This cap closes the front of a 35 mm square stepper motor, holds the front rotor bearing and passes the thrust of a drive screw, 375 N in service and 1.2 kN in a collision, into the machine's bracket. Measured forward from the stator stack's end, the mounting face is at 8 mm with a 22 mm pilot 2 mm high; the 17 mm bearing sits on the axis from -1 to 5 mm and is pressed from the front by an M18 x 0.75 ring, whose full thread runs from 6.2 to 9 mm; and the stack has a honed 20 mm bore in which the rotor clears by only 0.05 mm. M3 screws on a 26 mm square enter from both sides, 3.4 mm deep from the stack and 3.3 mm from the bracket, while winding ends fill an eight-sided ring 21.8 to 30.6 mm across flats and up to 4.3 mm high; the motor runs at up to 105 °C, and 2,000 are made a year.

The pocket for the windings would be slow to mill, so I die cast the cap in A380 and machine only what must be true. The outside has 1° of draft and the pocket 3°. The pocket is eight-sided, 31.5 mm across flats and 5 mm deep, round a central boss.

With a 0.05 mm rotor gap the cap must centre on the stator's bore itself. The boss is turned to a 19.98 mm spigot, 1 mm long, which leaves 0.01 mm a side. The bearing seat is turned inside it.

The pilot is 21.96 mm across and holds the M18 thread, with 2 mm of wall round it and a run-out groove behind. About 2.5 mm of full thread is engaged, so a 1.2 kN blow shears it at 1,200 / (π × 18 × 2.5) = 8.5 MPa.

Each corner has one M3 thread right through the 8 mm. The screws from both sides share it and their tips stay 1.3 mm apart. Black paint finishes the casting.

The model, in CadQuery:

```python
"""Front cap."""

import math
import cadquery as cq

WIDTH = 35  # side of the square motor
EDGE = 0.3  # chamfer on machined edges
PITCH = {1.6: 0.35, 2: 0.4, 3: 0.5}  # ISO metric coarse
BOLT_SQUARE, PILOT_D, PILOT_H = 26, 22, 2
PILOT_PLAY = 0.04
BOLTS = [(i * BOLT_SQUARE / 2, j * BOLT_SQUARE / 2) for i, j in ((1, 1), (-1, 1), (-1, -1), (1, -1))]
CAP_T = 8
CAP_CORNER = 2.1
CAP_DRAFT, CORE_DRAFT = 1, 3
POCKET_AF, POCKET_DEPTH, POCKET_R = 31.5, 5, 1  # room for the end turns
BOSS_D, SPIGOT_D, SPIGOT_H, SPIGOT_RUNOUT = 20.4, 19.98, 1, 0.25  # centres the cap in the stator's honed bore
MOTOR_BEARING = (6, 17, 6)  # 706A, angular contact, two face to face: bore, outside, width
BEARING_Z = MOTOR_BEARING[2] - SPIGOT_H  # a bearing's back in its cap; its front is flush with the spigot
RING_D = 18
RELIEF_D, RELIEF_W, RELIEF_Z = 18.2, 1.3, BEARING_Z + 0.2  # run-out of the ring's thread
POLES = 8
HALF_POLE = 180 / POLES


def polar(r, angle):
    return r * math.cos(math.radians(angle)), r * math.sin(math.radians(angle))


def turned(*half_section):
    """A solid of revolution about z from (radius, z) corners."""
    return cq.Workplane("XZ").polyline(half_section).close().revolve(360, (0, 0), (0, 1))


def clipped_square(side, corner):
    a, b = side / 2, side / 2 - corner
    return [(a, -b), (a, b), (b, a), (-b, a), (-a, b), (-a, -b), (-b, -a), (b, -a)]


def octagon(across_flats):
    return [polar(across_flats / 2 / math.cos(math.radians(HALF_POLE)), HALF_POLE * (2 * k + 1)) for k in range(POLES)]


def cap_casting():
    """The cap as cast, without its pilot: the drafted square, the pocket for the end turns and the bearing boss."""
    lean = math.tan(math.radians(CORE_DRAFT))
    boss = turned((0, 0), (BOSS_D / 2, 0), (BOSS_D / 2 + lean * POCKET_DEPTH, POCKET_DEPTH), (0, POCKET_DEPTH))
    pocket = (
        cq.Workplane("XY")
        .polyline(octagon(POCKET_AF)).close()
        .workplane(offset=POCKET_DEPTH)
        .polyline(octagon(POCKET_AF - 2 * lean * POCKET_DEPTH)).close()
        .loft(ruled=True)
        .cut(boss)
        .faces(">Z").edges().fillet(POCKET_R / 2)
    )
    return (
        cq.Workplane("XY")
        .polyline(clipped_square(WIDTH, CAP_CORNER)).close()
        .extrude(CAP_T, taper=CAP_DRAFT)
        .cut(pocket)
    )


def cap_body():
    """The casting with the end of its boss turned to a spigot."""
    r = SPIGOT_D / 2
    return (
        cap_casting()
        .cut(cq.Workplane("XY").circle(BOSS_D / 2 + 1).extrude(SPIGOT_RUNOUT))
        .union(turned((0, SPIGOT_RUNOUT), (0, -SPIGOT_H), (r - EDGE / 2, -SPIGOT_H), (r, EDGE / 2 - SPIGOT_H), (r, SPIGOT_RUNOUT)))
    )


top, pilot = CAP_T + PILOT_H, (PILOT_D - PILOT_PLAY) / 2
bearing_r, ring_r, relief_r = MOTOR_BEARING[1] / 2, RING_D / 2, RELIEF_D / 2
ring_lead_in = PITCH[3] / 4

bore = turned(
    (0, -SPIGOT_H),
    (bearing_r + EDGE, -SPIGOT_H),
    (bearing_r, EDGE - SPIGOT_H),
    (bearing_r, RELIEF_Z),
    (relief_r, RELIEF_Z),
    (relief_r, RELIEF_Z + RELIEF_W),
    (ring_r, RELIEF_Z + RELIEF_W),  # M18 x 0.75
    (ring_r, top - ring_lead_in),
    (ring_r + ring_lead_in, top),
    (0, top),
)

cap = (
    cap_body()
    .union(turned((0, CAP_T), (pilot, CAP_T), (pilot, top - EDGE), (pilot - EDGE, top), (0, top)))
    .cut(bore)
    .cut(cq.Workplane("XY").pushPoints(BOLTS).circle(3 / 2).extrude(top))  # M3, shared by the mounting and the tie screws
)

result = cap
```
